- Holds the lower ball bearing of a 60,000 rpm vacuum pump softly, so the rotor can pass its critical speeds.
- Datum: a downward seat in the pump's base. Above it is a 32 mm bore, below it a 45 mm recess. M3 threads lie at 18.5 mm radius, at 60, 180 and 300°.
- Bearing: 22 mm outside, from 1 mm below to 6 mm above the datum. One O-ring lies round it and one against each face, all of 1.5 mm cord squeezed to 1.25 mm. A shim, 18 × 22 × 0.5 mm, backs each face ring.
- The bearing may move sideways by 0.15 mm at most.
- A closing plate meets this part 5.5 mm below the datum. Its spigot, 22.1 mm across, reaches 2.75 mm up into this part's bore and backs the lower shim. Its holes for the wicks lie at 14 mm radius, at 0, 120 and 240°.
- The 12 mm shaft throws creeping oil outwards at 9 to 10 mm above. Three wicks, 2 mm thick, return it to felt underneath.
- Room above: 13 mm.
- Upward bearing load: up to 68 N.
- The bearing and this part must come off the shaft from below.

The bore does two jobs: at 22.3 mm it leaves the bearing 0.15 mm to float, then stops it. A groove 2 mm wide and 24.5 mm across holds the radial O-ring. A shoulder above takes the upper shim and the 68 N.

A 31.95 mm pilot centres the mount in the base, and a 44.6 mm flange carries three clearance holes for the M3 screws. Two more holes, for M3 threads, lie between them. Screws driven in there push against the base and draw mount and bearing off together.

Above the bearing I turn a catch groove, 29 mm across, level with the place where the shaft throws its oil. Three 2.1 mm holes at 14 mm radius run from it to the underside for the wicks. Where they pass the O-ring groove only 0.7 mm of wall is left inside them, and 0.65 mm outside them at the relief above the flange.

All round features are turned from 6061-T6, with pilot and bearing bore held to IT7.

The model, in build123d:

```python
"""Bearing mount.

Levels (names in _Z and _TOP) are the pump's, with the brief's datum at MOUNT_SEAT_Z.
The finished part's origin lies on its underside, 5.5 mm below that datum.
"""

from math import cos, radians, sin
from build123d import *

M3 = (3, 0.5)
M3_CLEAR = 3.4
PLAY = 0.025  # a side, on centring spigots
SHAFT_HOLE = 13
BEARING_Z = 26
BEARING_R = 11
BEARING_H = 7
DAMPER_H = 1.25
DAMPER_W = 2
FLOAT = 0.15
SHIM_R, SHIM_T = 9, 0.5
MOUNT_R = 16
MOUNT_Z = 21.5
MOUNT_SEAT_Z = 27
MOUNT_TOP = 38.5
MOUNT_SCREW_R = 18.5
CATCH_Z = 35.5
CATCH_H = 1.5
WICK_R = 14
WICK_HOLE = 2.1
OIL_R = 22.5
SEAT_TOP = BEARING_Z + BEARING_H + DAMPER_H + SHIM_T
DOWN = (Align.CENTER, Align.CENTER, Align.MAX)


def polar(r, angle, z=0):
    return (r * cos(radians(angle)), r * sin(radians(angle)), z)


def above(level, profile):
    """A profile in the pump's heights, measured from a piece's own origin."""
    return [(r, z - level, *corner) for r, z, *corner in profile]


def outline(corners):
    """The face inside a list of corners."""
    with BuildSketch() as sketch:
        with BuildLine():
            Polyline([c[:2] for c in corners], close=True)
        make_face()
        for x, y, size in (c for c in corners if len(c) == 3):
            corner = sketch.vertices().sort_by_distance((x, y, 0))[0]
            (fillet if size > 0 else chamfer)(corner, abs(size))
    return sketch.face()


def turned(profile, mode=Mode.ADD):
    revolve(Plane.XZ * outline(profile), Axis.Z, mode=mode)


def bore(d, depth):
    Cylinder(d / 2, depth, align=DOWN, mode=Mode.SUBTRACT)


MOUNT_SCREWS = [polar(MOUNT_SCREW_R, a) for a in (60, 180, 300)]
JACK_HOLES = [polar(MOUNT_SCREW_R, a) for a in (90, 270)]
WICKS = [polar(WICK_R, a) for a in (0, 120, 240)]
SLINGER_TOP = CATCH_Z + CATCH_H
SEAT_R, DAMPER_Z, CATCH_R = BEARING_R + FLOAT, BEARING_Z + (BEARING_H - DAMPER_W) / 2, WICK_R + 0.5
MOUNT = above(MOUNT_Z, [
    (SEAT_R, MOUNT_Z, -0.5), (OIL_R - 0.2, MOUNT_Z, -0.3), (OIL_R - 0.2, MOUNT_SEAT_Z, -0.3), (MOUNT_R - 0.3, MOUNT_SEAT_Z),
    (MOUNT_R - 0.3, MOUNT_SEAT_Z + 1), (MOUNT_R - PLAY, MOUNT_SEAT_Z + 1), (MOUNT_R - PLAY, MOUNT_TOP, -0.5), (SHAFT_HOLE / 2, MOUNT_TOP, -0.3),
    (SHAFT_HOLE / 2, SLINGER_TOP), (CATCH_R, SLINGER_TOP), (CATCH_R, CATCH_Z), (SHIM_R, CATCH_Z), (SHIM_R, SEAT_TOP), (SEAT_R, SEAT_TOP),
    (SEAT_R, DAMPER_Z + DAMPER_W), (BEARING_R + DAMPER_H, DAMPER_Z + DAMPER_W), (BEARING_R + DAMPER_H, DAMPER_Z), (SEAT_R, DAMPER_Z)])

with BuildPart() as mount:
    turned(MOUNT)
    with Locations(*MOUNT_SCREWS):
        Hole(M3_CLEAR / 2)
    with Locations(*JACK_HOLES):
        Hole(M3[0] / 2)  # two screws here draw mount and bearing off the shaft
    with Locations(*WICKS), Locations(Rot(X=180)):
        bore(WICK_HOLE, SLINGER_TOP - MOUNT_Z)

result = mount.part
```
